Wanted, 6,000 a year: the plate that carries two magnets round under a flask and so turns a stir bar.
- Magnets: discs 22 mm across and 10 mm high, 32 g each, bonded on top with centres 35 mm apart about the axis. One has its north pole up, the other its south pole. As much of their field as possible should go upward.
- Hub: a shoulder 11 mm across rests on the top face between the magnets. Its spigot, 5.4 mm before riveting, passes through and is riveted underneath.
- Speed: up to 1,600 rpm.
- Room: a fixed tube stands 38 mm from the axis. Screw heads lie 6.4 mm below the top face, 8 mm from the axis.
- The magnets must find their places without a jig.

The plate has a magnetic job as well: it joins the two lower poles, so the field closes through it and not through the motor below. That needs mild steel, here S235, 4 mm thick.

The outline is a slot shape, 65 x 30 mm. It sweeps a radius of 32.5 mm, 5.5 mm clear of the tube, and leaves 3.9 mm of plate round each seat.

At 1,600 rpm each magnet pulls outward with 0.032 × 0.0175 × 168² = 16 N. I don't leave that to the adhesive alone. Two seats, 22.2 mm across and 1 mm deep, are half-sheared in the progressive die. They locate the magnets and hold them by their edges. Half-shearing pushes 1 mm out below, to 5 mm under the top face, which leaves 1.4 mm above the screw heads.

A 5.5 mm hole in the middle takes the spigot. Between the seats 12.8 mm of flat face remains for the 11 mm shoulder.

The model, in CadQuery:

```python
"""Magnet carrier. Closes the flux under the magnets, which two half-sheared seats locate."""

import cadquery as cq

CARRIER_T = 4
CARRIER_W = 30
SEAT_D = 22.2
SEAT_DEEP = 1
MAGNET_PITCH = 35
SPIGOT_D = 5.5

seats = (
    cq.Workplane("XY")
    .rarray(MAGNET_PITCH, 1, 2, 1)
    .circle(SEAT_D / 2)
    .extrude(-SEAT_DEEP)
)

carrier = (
    cq.Workplane("XY")
    .slot2D(MAGNET_PITCH + CARRIER_W, CARRIER_W)
    .extrude(CARRIER_T)
    .union(seats)
    .faces(">Z")
    .workplane(origin=(0, 0, CARRIER_T))
    .rarray(MAGNET_PITCH, 1, 2, 1)
    .hole(SEAT_D, SEAT_DEEP)
    .faces(">Z")
    .workplane(origin=(0, 0, CARRIER_T))
    .hole(SPIGOT_D)
)

result = carrier
```
